Two flashing lamps are screwed to the outside of a rescue buoy's hull. The wall there is 3 mm polyethylene, too soft and thin to hold a thread. Rigid foam is poured behind it, so nobody reaches the back again. This part gives the screws their threads.

- Lamp: 60 mm across, with an O-ring of 52 x 2 mm under it.
- Two M4 screws, 42 mm apart, on a line through the lamp's centre.
- A hole of 24 mm at the centre lets the lamp's plug through.
- The wall must stay flat under the O-ring.
- The threads must survive several lamp changes, in damp salt air.
- It goes in through a hatch opening of 224 x 154 mm before the foam.
- 1,000 a year.

Two loose nuts would pull dimples into the polyethylene and let the wall bow between them. A ring backs it all round. At 60 mm across it reaches past the O-ring, whose cord runs on a circle of 54 mm, so the wall is held where it seals.

The ring is laser-cut from 3 mm aluminium 5052 and anodised against the salt. Its bore is 26 mm, 1 mm clear of the plug's hole all round. The threads are stainless M4 clinch nuts, pressed into two holes of 5.4 mm. Aluminium suits them, since the sheet must be softer than the nut to flow round it. More than 5 mm of metal is left on each side of these holes. The poured foam then beds the ring, so it can't turn or drop when a lamp is off.

CAD program (CadQuery, mm):

```python
"""Lamp nut bar."""

import cadquery as cq

LAMP_D = 60
LAMP_PITCH = 42
LAMP_HOLE = 24
BAR_T = 3
CLINCH = {4: (5.4, 7.9), 5: (6.4, 8.7)}  # self-clinching nuts; thread: shank, body
LAMP_SCREWS = [(0, way * LAMP_PITCH / 2) for way in (-1, 1)]

bar = (
    cq.Workplane("XY")
    .circle(LAMP_D / 2)
    .circle(LAMP_HOLE / 2 + 1)
    .pushPoints(LAMP_SCREWS)
    .circle(CLINCH[4][0] / 2)
    .extrude(BAR_T)
)

result = bar
```
